- Floor and sides of a 100 W RF generator; carries and earths its units.
- Datum: middle of the case's front bottom edge; x right, y back, z up, mm.
- Ends at y 3.04 and 260. End panels 356.96 wide fit inside, tapped M3 at y 15.04/248: sides z 14/86, floor x 0/±166.5.
- Cover 356.16 wide drops between the sides, top z 105.
- M3 from below: supply x −165/−121, y 95/195; heat sink x −102.5/−9.5, y 125/205; partition x 15, y 45/125/205; ceramic posts (32,138), (84,223), (48,60).
- M3 from above: capacitors x 82.5/114.5, y 34.5/130.5 and x 125/157, y 137.5/233.5; control board x −103/−54/−5, y 43/95; cable saddles (−144,58) and left side y 85/150, z 55.
- M4 from above: coil comb (58,126.5), (58,234.5); earth (−130,226), (−164,62).
- Hung by the front: 88 N, 130 mm back, between uprights 364 mm apart.
- Room air; earth path 0.1 ohm; 300 yearly.

One sheet makes the floor and both sides, so the bottom edges of the sides have no seam to bond or to leak RF. It is 1.52 mm galvanised steel, laser cut and bent twice at 1.52 mm inside radius.

- **Width:** 360 mm outside leaves 2 mm a side at the uprights. A 2.4 mm pan head would foul them, so the side holes are countersunk to 6.3 mm for flush M3 heads. The holes for screws from below match; there are 28 in all.
- **Hanging load:** if the four front side screws took the whole moment, each would see 88 × 115/72/2 = 70 N.
- **Fixings from above:** six 4.2 mm holes take pressed standoffs. Four 4 mm and eleven 3 mm holes take pressed studs, so these units are fitted without holding a nut under the floor.
- **Bends:** every hole stays at least 7 mm clear of them.
- **Finish:** grey powder, masked at seams and earth faces so that bare zinc makes the contact.

CAD program (FreeCAD, mm):

```python
"""Tray."""

import FreeCAD as App
import Part
from FreeCAD import Vector

DEPTH = 260
HEIGHT = 105
CASE_W = 360
PANEL_T, SHEET = 3.04, 1.52  # stock gauges
SCREW_X = 166.5
SIDE_SCREW_Z, SCREW_INSET = (14, 86), 12
WALL_FEET = [(15, y) for y in (45, 125, 205)]
CLINCH_M3 = 4.2
SINK_M3 = (4.3, 6.3)
LOAD_X = 98.5
TUNE_X = 141
LOAD_Y, TUNE_Y = 50, 153  # staggered, as the shafts are close
FRAME_T = 5
FRAME_GAP = 65
FOOT_STUD = (16, 10.5)
COIL_X = 58
COIL_Y = 138
COIL_TURNS = 10
COIL_PITCH = 8.5
COIL_LEG = 32
COIL_EYE = 6
COMB_STUD = 54
PADDER = (48, 60)
POSTS = [(COIL_X - COIL_LEG + COIL_EYE, COIL_Y), (COIL_X + COIL_LEG - COIL_EYE, COIL_Y + COIL_TURNS * COIL_PITCH)]
COMB_HOLES = [(-COMB_STUD, 0), (COMB_STUD, 0)]
AMP_AT = (-56, 155)
SINK_W = 100
SINK_LEG = 7
SINK_FOOT_Y = (-30, 50)
SINK_FEET = [(s * (SINK_W - SINK_LEG) / 2, y) for s in (-1, 1) for y in SINK_FOOT_Y]
SUPPLY_AT = (-143, 145)
SUPPLY_HOLES = (44, 100)
CONTROL_AT = (-54, 69)
CONTROL_HOLES = [(x, y) for x in (-49, 0, 49) for y in (-26, 26)]
TRAY_STUDS = [(-130, 226), (-164, 62)]
MAINS_TIES, SWITCH_TIE, SADDLE_EYE = [(150, 68), (85, 68)], (-131, 58), 13
FLIP = App.Placement(Vector(0, 0, 0), App.Rotation(Vector(1, 0, 0), 180))


def at(x, y, z=0, angle=0):
    return App.Placement(Vector(x, y, z), App.Rotation(Vector(0, 0, 1), angle))


def to_side(side, x, y, z):
    turn = App.Rotation(Vector(0, side, 0), Vector(0, 0, 1), Vector(side, 0, 0), "ZXY")
    return App.Placement(Vector(x, y, z), turn)


def under(x, y):
    return at(x, y) * FLIP


def corners(centre, pitch):
    return [(centre[0] + i * pitch[0] / 2, centre[1] + j * pitch[1] / 2) for i in (-1, 1) for j in (-1, 1)]


CAPACITORS = [(LOAD_X, LOAD_Y + FRAME_GAP / 2), (TUNE_X, TUNE_Y + FRAME_GAP / 2)]
FEET = [at(*p, SHEET, a) * at(0, FRAME_GAP / 2 + FRAME_T) for p in CAPACITORS for a in (180, 0)]
FOOT_SLOTS = [(s * FOOT_STUD[0], FOOT_STUD[1]) for s in (-1, 1)]
COMB_AT = at(COIL_X, COIL_Y + COIL_TURNS * COIL_PITCH / 2, SHEET, 90)
END_Y = (PANEL_T + SCREW_INSET, DEPTH - SCREW_INSET)
SIDE_SCREWS = [to_side(s, s * CASE_W / 2, y, z) for s in (-1, 1) for y in END_Y for z in SIDE_SCREW_Z]
END_SCREWS = [under(x, y) for y in END_Y for x in (-SCREW_X, 0, SCREW_X)]
UNIT_SCREWS = [under(*p) for p in (*POSTS, PADDER, *WALL_FEET, *corners(SUPPLY_AT, SUPPLY_HOLES))]
SINK_SCREWS = [at(*AMP_AT) * under(*p) for p in SINK_FEET]
CONTROL_POSTS = [at(*CONTROL_AT) * at(*p) for p in CONTROL_HOLES]
TIE_SADDLES = [to_side(1, SHEET - CASE_W / 2, *p) for p in MAINS_TIES] + [at(*SWITCH_TIE, SHEET, -90)]
SMALL_STUDS = [f * at(*p) for f in FEET for p in FOOT_SLOTS] + [p * at(0, -SADDLE_EYE) for p in TIE_SADDLES]
COMB_STUDS = [COMB_AT * at(*p) for p in COMB_HOLES]


def block(width, y, length, z, radius):
    """A box centred on x, with its two long bottom edges rounded."""
    box = Part.makeBox(width, length, HEIGHT, Vector(-width / 2, y, z))
    edges = [e for e in box.Edges if e.CenterOfMass.z < z + 0.01 and abs(e.CenterOfMass.x) > 1]
    return box.makeFillet(radius, edges)


def countersink(radius, sink_radius, depth):
    """A 90 degree countersunk hole, down from the origin."""
    down = Vector(0, 0, -1)
    sink = sink_radius - radius
    cone = Part.makeCone(sink_radius, radius, sink, Vector(0, 0, 0), down)
    return cone.fuse(Part.makeCylinder(radius, depth - sink, Vector(0, 0, -sink), down))


def hole(radius):
    return Part.makeCylinder(radius, 2 * SHEET, Vector(0, 0, -SHEET))


def placed(shape, places):
    return [shape.transformed(p.toMatrix()) for p in places]


outside = block(CASE_W, PANEL_T, DEPTH - PANEL_T, 0, 2 * SHEET)
inside = block(CASE_W - 2 * SHEET, 0, DEPTH + PANEL_T, SHEET, SHEET)
tray = outside.cut(inside)

screw = countersink(SINK_M3[0] / 2, SINK_M3[1] / 2, SHEET)
holes = placed(screw, SIDE_SCREWS + END_SCREWS + UNIT_SCREWS + SINK_SCREWS)
holes += placed(hole(CLINCH_M3 / 2), CONTROL_POSTS)
holes += placed(hole(2), [at(*p) for p in TRAY_STUDS] + COMB_STUDS)
holes += placed(hole(1.5), SMALL_STUDS)

result = tray.cut(holes)
Part.show(result)
```
